- Turns the rotation of a microscope's focus pinion into the lift of its stage.
- Datum: the pinion's axis, with the stage slide at zero. From there the slide goes 24.1 mm up and 5.9 mm down.
- Pinion: steel, module 0.5, 19 straight teeth, 20° pressure angle, no profile shift, 11.8 mm wide.
- Slide: flat seat 10 mm wide, 9.25 mm in front of the axis, with 0.5 mm shims on it. Holes for M3 screws 33 mm below and 15 mm above the axis.
- Low stop: a fixed 3 mm pin whose top lies 42.9 mm below the axis. The rack must meet it at the end of the descent.
- Room: a slot 12 mm wide, its floor 3 mm in front of the axis.
- A hand can put 1 N m on the pinion at a stop: 1000 / 4.75 = 210 N on the teeth.
- Needed: 5,000 a year.

Against a stop one tooth may take the full 210 N. With 10 mm of face, module 0.5 and a form factor of 0.35, that is 210 / (10 x 0.5 x 0.35) = 120 MPa. Brass bar bears this, cuts cleanly and runs well on a steel pinion. The 10 mm width also leaves 1 mm on each side in the slot.

The rack is flat bar with milled teeth. The pinion touches it from 24.1 mm below the datum to 5.9 mm above. The tooth gaps run from 28 mm below to 9 mm above, so the mesh never reaches the last one.

Both M3 threads lie beyond the teeth and go through the full 4.5 mm height. The rack is 56 mm long. Its lower end is 37 mm below the datum and meets the pin after 42.9 − 37 = 5.9 mm of descent. The shims between rack and slide set the backlash.

The part in CadQuery (millimetres):

```python
"""Focus rack. x points up, from the height of the pinion's axis; y = 0 lies 4.75 mm in front of that axis, and +y points toward it."""

import cadquery as cq
from math import pi, radians, tan

BACKLASH = 0.04

module = 0.5
start, end = -37, 19
first, last = -18, 6
height, width = 4, 10
holes = (-33, 15)
hole_d = 3


def rack_gaps(m, first, last, width):
    """Tooth gaps along x, the pitch line at y = 0 and the teeth toward +y."""

    def half(y):
        return pi * m / 4 + BACKLASH / 2 + y * tan(radians(20))

    points = [(s * half(y), y) for s, y in ((-1, -1.25 * m), (1, -1.25 * m), (1, 1.2 * m), (-1, 1.2 * m))]
    gap = cq.Workplane("XY").polyline(points).close().extrude(width).val()
    return (
        cq.Workplane("XY")
        .pushPoints([(k * pi * m, 0) for k in range(first, last + 1)])
        .eachpoint(lambda loc: gap.moved(loc))
    )


result = (
    cq.Workplane("XY", origin=(start, -height, 0))
    .box(end - start, height + module, width, centered=False)
    .cut(rack_gaps(module, first, last, width))
    .copyWorkplane(cq.Workplane("ZX", origin=(0, module, width / 2)))
    .pushPoints([(0, x) for x in holes])
    .hole(hole_d)
)
```
